A 45 × 52 × 4 mm lip seal keeps a robot gear's grease out of the motor, and needs something to run on at up to 2500 rpm where the shaft itself is only a 40 mm ground journal. The same piece fills the 7 mm between the gear's cam and a ball bearing whose inner ring reaches out to Ø43.8, and passes the clamping force from one to the other, along with an estimated 0.6 kN of gear thrust. Measured from the cam's face the seal lies from 2 to 6 mm, with its lip at about 3.2 mm, and the shaft is pushed through it blind from the motor side.

At 2500 rpm the lip rubs at π × 0.045 × 2500 / 60 = 5.9 m/s, which would soon groove soft steel. The sleeve is therefore turned from hollow 42CrMo4 bar, hardened, and ground all over. Grinding also squares the two end faces, which matters because the cam is clamped against one of them.

The seal can't be watched as the shaft goes in, so the front tapers at 20° from Ø45 to Ø44.2 and spreads the lip gently. The taper is 1.1 mm long and ends about 2 mm short of where the lip runs.

At the other end a 0.8 mm chamfer brings the face down to Ø43.4. It then presses on the bearing's inner ring alone, inside Ø43.8, and not on the bearing's own seal. That leaves 185 mm² at the rear and 240 mm² at the cam; 0.6 kN is about 3 MPa on the smaller face. The clamping force comes on top and is much the larger: 20 kN, for instance, would add about 110 MPa, which hardened steel still bears easily.

The part in build123d (millimetres):

```python
"""Large cam sleeve."""

import math
from collections import namedtuple
from dataclasses import dataclass
from build123d import *

FINE = 0.3
LEAD = 0.8
BOARD = 1.6
HARNESS_WAY, MOTOR_WAY, BRAKE_WAY, ENCODER_WAY = 0, 90, 180, 270  # where leads pass the sensor plate
Ring = namedtuple("Ring", "bore d w")
Bolts = namedtuple("Bolts", "m length circle count", defaults=(0, 1))
Plug = namedtuple("Plug", "length width height poles amps pitch hole entry", defaults=(0, 0, 0))  # mated; entry: height of a lead from the side
Seat = namedtuple("Seat", "kind angle radius aside at_cap")  # a plug's place on a drive board, and whether it faces the cap
POWER, MOTOR, BUS, SIGNAL = range(4)
Lay = namedtuple("Lay", "radius pitch angles")  # the loose helix in a sensing tube, and where each lead leaves the grommet
Pad = namedtuple("Pad", "length width at")  # under the bridge's transistors and shunts


@dataclass(frozen=True)
class Kit:
    """Bearings, brake, encoders and electrics that two neighbouring drive sizes share."""
    name: str
    codes: tuple  # motor bearing, sensing tube bearing
    bearing: Ring
    tube_bearing: Ring
    seal: Ring  # runs on the cam sleeve
    nut: Ring
    nut_pitch: float
    nut_flats: float
    tube_seal: Ring  # in the nut
    track: Ring  # hardened sleeve for that seal, on the sensing tube
    hub: float  # seats of wave generator and brake disc
    shaft_bore: float
    tube: Ring  # sensing tube as drawn; w is the length of its seat in the output flange
    shield: float
    brake: Ring
    brake_bolts: Bolts
    motor_ring: Ring
    output_ring: Ring
    set_screws: tuple  # of both encoder rings
    head: float  # thickness of a reading head
    head_screws: tuple
    board: Ring
    plate: float
    spacer: float
    pillar: Bolts  # length: the cap's screw
    pillar_d: float  # thick, as the pillars lead the bridge's heat to the housing
    stud: Bolts  # under a pillar
    post_flats: float
    pad: Pad
    pad_screws: tuple  # keep the board flat on its pad, where the posts stand far apart
    notch: tuple  # width and inner radius of the cable notches
    board_notches: dict  # width and inner radius, by direction
    plugs: tuple  # power, motor, bus and signal
    seats: dict
    wires: tuple  # power or earth lead, phase wire, bus cable, signal lead
    lay: Lay
    socket_depth: float  # recesses of the coupling faces, on whose floors the connectors' lugs lie
    plug_depth: float
    lens: float
    amps: float  # what wires and couplings carry for good, and the fuse ahead of them

    def __hash__(self):
        return hash(self.name)


LARGE = Kit(
    name="Large", codes=("6808", "6705"), bearing=Ring(40, 52, 7), tube_bearing=Ring(25, 32, 4), seal=Ring(45, 52, 4),
    nut=Ring(35, 48, 6), nut_pitch=1.5, nut_flats=46, tube_seal=Ring(30, 37, 4), track=Ring(25, 30, 17),
    hub=37, shaft_bore=28, tube=Ring(21, 26, 11.5), shield=8, brake=Ring(45, 92, 18), brake_bolts=Bolts(4, 25, 82),
    motor_ring=Ring(34, 64, 4), output_ring=Ring(25, 42, 4), set_screws=(Bolts(2.5, 12), Bolts(2.5, 8)),
    head=3, head_screws=(Bolts(2.5, 12), Bolts(2.5, 8)),
    board=Ring(22, 142, BOARD), plate=5, spacer=3, pillar=Bolts(4, 12, 130), pillar_d=18, stud=Bolts(4, 16), post_flats=7,
    pad=Pad(72, 23, 38.5), pad_screws=((-13, 18.5), (13, 18.5)), notch=(44, 53),
    board_notches={HARNESS_WAY: (42, 62), MOTOR_WAY: (56, 67), BRAKE_WAY: (56, 67), ENCODER_WAY: (56, 67)},
    plugs=(Plug(9, 9, 25, 1, 120, 11, 5.2, 21), Plug(27, 10, 14, 3, 70, 9, 3.6, 10), Plug(16, 5, 7.5, 10, 1), Plug(11, 5, 7.5, 6, 1)),
    seats={  # all toward the open end, as the base's board lies deep in its barrel
        **{f"{lead} {way}": Seat(POWER, HARNESS_WAY, radius, aside, True)
           for way, radius in (("in", 42.5), ("out", 28)) for lead, aside in (("plus", 11), ("minus", 0), ("earth", -11))},
        "bus in": Seat(BUS, HARNESS_WAY, 47, -25.5, True), "bus out": Seat(BUS, BRAKE_WAY, 26, 0, True),
        "motor": Seat(MOTOR, MOTOR_WAY, 54.5, 0, True), "brake": Seat(SIGNAL, BRAKE_WAY, 56, 0, True),
        "motor encoder": Seat(SIGNAL, ENCODER_WAY, 56, -7.5, True), "output encoder": Seat(SIGNAL, ENCODER_WAY, 56, 7.5, True)},
    wires=(5.3, 3.2, 3, 2),  # 10 mm2 in seven loose cores, and 4 mm2; FEP
    lay=Lay(6.3, 55, {"minus": 0, "plus": 90, "bus": 180, "earth": 270}), socket_depth=22, plug_depth=10, lens=14, amps=80,
)
DOWN = (Align.CENTER, Align.CENTER, Align.MAX)


def section(*corners):
    """Half of a turned piece, from corners (diameter, z), (diameter, z, chamfer) or (diameter, z, 0, radius)."""
    with BuildSketch(Plane.XZ) as sketch:
        Polygon(*[(d / 2, z) for d, z, *_ in corners], align=None)
        for d, z, *edge in corners:
            if edge:
                corner = sketch.vertices().sort_by_distance((d / 2, z))[0]
                chamfer(corner, edge[0]) if edge[0] else fillet(corner, edge[1])
    return sketch.sketch


def drill(*patterns):
    """Cuts hole patterns from the piece that is being built."""
    for holes in patterns:
        with Locations(holes.places):
            for d, depth in sorted({(holes.d, holes.depth), holes.core, holes.counterbore} - {()}):
                Cylinder(d / 2, depth, align=DOWN, mode=Mode.SUBTRACT)
            if holes.countersink:
                Cone(holes.d / 2, holes.countersink / 2, (holes.countersink - holes.d) / 2, align=DOWN, mode=Mode.SUBTRACT)


def turned(outline, *patterns):
    """A piece that is revolved about z and then drilled."""
    with BuildPart() as part:
        revolve(outline, Axis.Z)
        drill(*patterns)
    return part.part


def cam_sleeve_section(kit, grinding_stock=0):
    """The nut clamps the wave generator through it onto the front bearing's inner ring, and that onto the shaft's collar.

    The shaft seal runs on it, led on by a 20 degree cone."""
    bore, d, end = kit.bearing.bore - grinding_stock, kit.seal.bore + grinding_stock, -kit.seal.w - 3
    nose, face = kit.seal.bore - 0.8, grinding_stock / 2
    cone = (d - nose) / 2 / math.tan(math.radians(20))
    return section((bore, face, FINE + 2 * face), (nose, face), (d, face - cone), (d, end - face, LEAD + 2 * face), (bore, end - face, FINE + 2 * face))


kit = LARGE

result = turned(cam_sleeve_section(kit))
```
